In a vacuum furnace, heating bands of thin metal hang on rods. This insulator holds a band on its rod from the front, the side that faces the work. Distances are from the band's back, toward the work.

- The rod is 6.35 mm thick.
- The band is 1.21 mm thick, with a 14 mm hole round the rod. It must stay free to shift a little as it heats.
- Behind the band stands a ceramic tube with a flat end at 0 mm, 22 mm outside and 7 mm inside.
- In front, a 1.2 mm metal wire through a 1.4 mm hole in the rod keeps the insulator on. Its middle lies at 12.3 mm and it spans 29 mm; it must stay well away from the band.
- A band weighs 2.1 kg; at worst one rod carries it all.
- About 10 V, vacuum, up to 1,370 °C, no carbon.
- Yearly number: 288, 24 to a furnace.

The band must be held but not gripped, and mustn't touch the rod or the wire. A stepped bead does it, pressed and fired from alumina, which still insulates at 1,370 °C.

Its neck, 13 mm across and 1.6 mm long, goes through the band's hole and rests on the tube behind. The neck, not the band, takes the contact: the band keeps 1.6 − 1.21 = 0.39 mm of play in thickness and 1 mm in its hole.

The head is 22 mm across and overlaps the hole by 4 mm all round. It is 10 mm thick because the wire is longer than the head is wide. The wire's ends stick out past the rim by 29 / 2 − 11 = 3.5 mm, and only the head's thickness keeps them off the band.

Together that makes 11.6 mm, which leaves 0.1 mm to the wire. Firing scatters that length by about 1%, or 0.12 mm; a long bead still goes on, as the wire can give another (1.4 − 1.2) / 2 = 0.1 mm in its hole. The 7 mm bore is loose on the rod, to allow for scatter in firing.

The model, in build123d:

```python
"""Support bead. z = 0 is the band's back, and the work lies toward -z."""

from build123d import *

BEAD_D = 22
BEAD_NECK = 13
BEAD_H = 10
BEAD_PLAY = 1.6


def turned(*points, mode=Mode.ADD):
    """Revolves a profile of (diameter, z) about z."""
    with BuildSketch(Plane.XZ) as profile:
        Polygon(*[(d / 2, z) for d, z in points], align=None)
    revolve(profile.sketch, Axis.Z, mode=mode)


with BuildPart() as bead:
    turned((7, 0), (BEAD_NECK, 0), (BEAD_NECK, -BEAD_PLAY), (BEAD_D, -BEAD_PLAY), (BEAD_D, -BEAD_PLAY - BEAD_H), (7, -BEAD_PLAY - BEAD_H))

result = bead.part
```
